- This is the threaded end of a tubular forearm on a door closer. A fitter turns an M8 × 1.25 rod in it to set the length.
- Datum: the tube's end face. The tube is mild steel, 12 mm outside and 9 mm inside, counterbored to 10 mm for a depth of 3.5 mm.
- The rod passes right through and on into the tube. At the longest setting only 10 mm of it is still in this part.
- An M8 lock nut, 13 mm across flats, is tightened to 5 N m against the free end, 20.5 mm from the datum.
- The joint to the tube is permanent and should not show.
- 400 N along the axis, push and pull.
- 200,000 a year, black, used indoors.

The tube's bore is too big to tap M8, so this piece brings the metal for the thread. It is cold formed from C10C wire, hollowed from both ends, then tapped right through.

A 9.9 mm spigot, 3 mm long, centres it in the tube and backs the weld. The shoulder is 12 mm like the tube, so a TIG seam without filler lies flush. The outside then tapers to 10.5 mm, with 30 mm blend radii and no visible step.

The thread is 12 mm long, 1.5 diameters, and holds the 10 mm of rod that the longest setting leaves. It starts 8.5 mm from the seam, away from the weld's heat. Up to there the bore is 8.4 mm, so the rod runs clear. Outside the thread 1.25 mm of wall remains, the thinnest place under the nut's load. The thread is masked when the welded pair is painted.

The part in CadQuery (millimetres):

```python
"""Neck. Along z; the shoulder that meets the tube lies at z = 0."""

import cadquery as cq

THREAD_D = 8
TUBE_D = 12
NECK_D, NECK_L, NECK_TAPER, NECK_BLEND, MOUTH_BREAK = 10.5, 12, 6, 30, 0.2  # only the straight neck is tapped
NECK_LAND = 2.5
LAP_D, LAP_L, LAP_PLAY, NECK_BORE = 10, 3, 0.1, 8.4  # the neck's spigot in the tube, and its clear bore
NECK_H = NECK_LAND + NECK_TAPER + NECK_L

lap, r = (LAP_D - LAP_PLAY) / 2, NECK_D / 2
outside = (
    cq.Sketch()
    .polygon([(0, -LAP_L), (lap, -LAP_L), (lap, 0), (TUBE_D / 2, 0), (TUBE_D / 2, NECK_LAND), (r, NECK_H - NECK_L),
              (r, NECK_H - MOUTH_BREAK), (r - MOUTH_BREAK, NECK_H), (0, NECK_H), (0, -LAP_L)])
    .vertices(cq.selectors.BoxSelector((r - 1, NECK_LAND - 1, -1), (TUBE_D / 2 + 1, NECK_H - NECK_L + 1, 1)))
    .fillet(NECK_BLEND)
    .reset()
)
neck = (
    cq.Workplane("XZ")
    .placeSketch(outside)
    .revolve()
    .faces("<Z")
    .workplane(origin=(0, 0, -LAP_L))
    .cboreHole(THREAD_D, NECK_BORE, LAP_L + NECK_H - NECK_L)
)

result = neck
```
